This ring carries the sealing edge of the CF100 inlet on an ultra-high-vacuum pump; we need 300 a year. All depths run back from the inlet face.

- Edge: tip circle 115.3 mm, 0.65 mm deep, flank at 20°. It bites a 2 mm copper gasket, 120.45 mm across.
- Bolt flange, a separate piece: recess 120.6 mm, ending at a shoulder 12 mm deep, then a 108.4 mm hole.
- Neck: 304L tube, 108 × 2 mm, which comes through that hole and ends 8 mm deep.

Internals measuring 99.3 mm across corners must pass through. The bolts press the edge into the copper, and the pump may hang from its inlet, which puts 45 N·m on the joint with the neck. It is baked at 250 °C, and helium leakage must stay below 1e-10 mbar·L/s. Our lathes have no face-grooving tool.

A one-piece flange would need its knife edge cut inside a groove, which our lathes can't do. On a separate ring the 20° flank simply runs out at the rim, so an ordinary tool turns the tip and both flanks in one chucking. I turn it from 304L hollow bar, the neck's own alloy, so the two weld well and grow alike in baking.

The rim is 120.68 mm, 0.08 mm over the recess, for a press fit. The back face rests on the shoulder at 12 mm, so bolt force goes straight into the ring and doesn't rely on that fit. The seam with the flange lies outside the knife edge and can't leak into the pump.

A socket 108.4 mm wide and 4 mm deep takes the neck, with 0.4 mm of play for raw tube. The ring's 104 mm bore is flush with the tube's, so the joint is welded from inside and leaves no crevice facing the vacuum.

CAD program (build123d, mm):

```python
"""Inlet knife ring."""

from math import radians, tan
from build123d import *

CF100 = dict(od=152, thick=20, bore=104, recess=120.6, knife=115.3, circle=130.3, holes=16, hole=8.4, gasket_bore=101.8, groove=1.3, seat=12, tight=0.08)
KNIFE_DEPTH, KNIFE_ANGLE, KNIFE_BACK, RECESS_DEPTH = 0.65, 20, 0.2, 1.2
HOLE_EDGE = 0.2
WELD_FIT = 0.4  # play of a welded seat for raw tube or folded sheet
NECK_D = 108  # the usual CF100 tube leaves 11 from each bolt's axis for washer and ring spanner
NECK_Y = 8
INLET_KNIFE = (CF100, CF100["recess"] + CF100["tight"], NECK_D + WELD_FIT, NECK_Y)


def turned(profile):
    """A solid of revolution about z, from (radius, z) corners."""
    with BuildPart() as solid:
        with BuildSketch(Plane.XZ):
            Polygon(*profile, align=None)
        revolve(axis=Axis.Z)
    return solid.part


def knife_edge(cf, outside):
    """Section of a CF knife edge from the bore to that diameter; the flange's face is z = 0."""
    tip, r = cf["knife"] / 2, outside / 2
    trough = KNIFE_DEPTH + (r - tip) * tan(radians(KNIFE_ANGLE))
    return [(cf["bore"] / 2, RECESS_DEPTH), (tip - KNIFE_BACK, RECESS_DEPTH), (tip, KNIFE_DEPTH), (r, trough)]


def knife_ring(cf, outside, tube_d, end):
    """A knife edge that faces -z. Behind it is a weld socket whose floor is at end, or a stub that reaches so far."""
    r, seat = outside / 2, cf["seat"]
    return turned([*knife_edge(cf, outside), (r, seat - HOLE_EDGE), (r - HOLE_EDGE, seat), (tube_d / 2, seat), (tube_d / 2, end), (cf["bore"] / 2, end)])


result = knife_ring(*INLET_KNIFE)
```
